Inside a safe door, flat steel plates slide on fixed posts. Design the post; there are three per safe, so 6,000 a year.

All heights are above the rear face of the 12 mm door plate, which is mild steel and must show nothing on its front. A blind hole, 6 in diameter and 3.5 deep, marks each post's place. The first sliding plate runs at 5 to 9 (at one post, loose washers take its place), the second at 9.2 to 13.2. Both have slots 10.3 wide or more. The plates must not lift off, yet must come off for service. There is free room up to 50.

The end of a slot in the second plate also acts as the end stop. With the handle forced, it hits the post sideways with 2 kN. The slots are greased.

The worst load is the 2 kN blow at 11.2 high, so I start there. A 9.9 mm shank, bent over the 6.2 mm down to its foot, sees 12.4 N m / 95 mm³ = 130 MPa. That suits S235, which also welds well; free-cutting steel wouldn't.

The post is turned from bar. An 18 mm foot, 5 high, holds the first plate at its level and gives the weld a wide ring. Below it a 5.9 mm pilot, 3 long, drops into the blind hole and places the post without a mark on the door's front.

The shank leaves at least 0.4 play in the slots. A groove at 15.5 takes a standard 8 mm retaining clip over a 2 mm washer. The washer's underside is then at 13.5, 0.3 above the second plate, and everything comes apart without cutting. The tip is chamfered so that the plates slip on.

The model, in CadQuery:

```python
"""Guide post."""

import cadquery as cq

DOOR_T = 12
SLIDE_Y = 17
POST_D = 9.9
POST_FOOT = 18
POST_L = 19
CLIP_Y = 27.5
PILOT_D = 6
PILOT_L = 3

POST_GROOVE = (8, CLIP_Y - DOOR_T, 1.05)  # DIN 6799 8

post = (
    cq.Workplane("XY")
    .circle(POST_FOOT / 2)
    .extrude(SLIDE_Y - DOOR_T)
    .faces("<Z")
    .workplane()
    .circle((PILOT_D - 0.1) / 2)
    .extrude(PILOT_L)
    .faces(">Z")
    .workplane()
    .circle(POST_D / 2)
    .extrude(POST_L - (SLIDE_Y - DOOR_T))
    .faces(">Z")
    .edges()
    .chamfer(0.7)
)

d, z, width = POST_GROOVE
groove = (
    cq.Workplane("XY", origin=(0, 0, z))
    .circle(POST_D)
    .circle(d / 2)
    .extrude(width)
)

result = post.cut(groove)
```
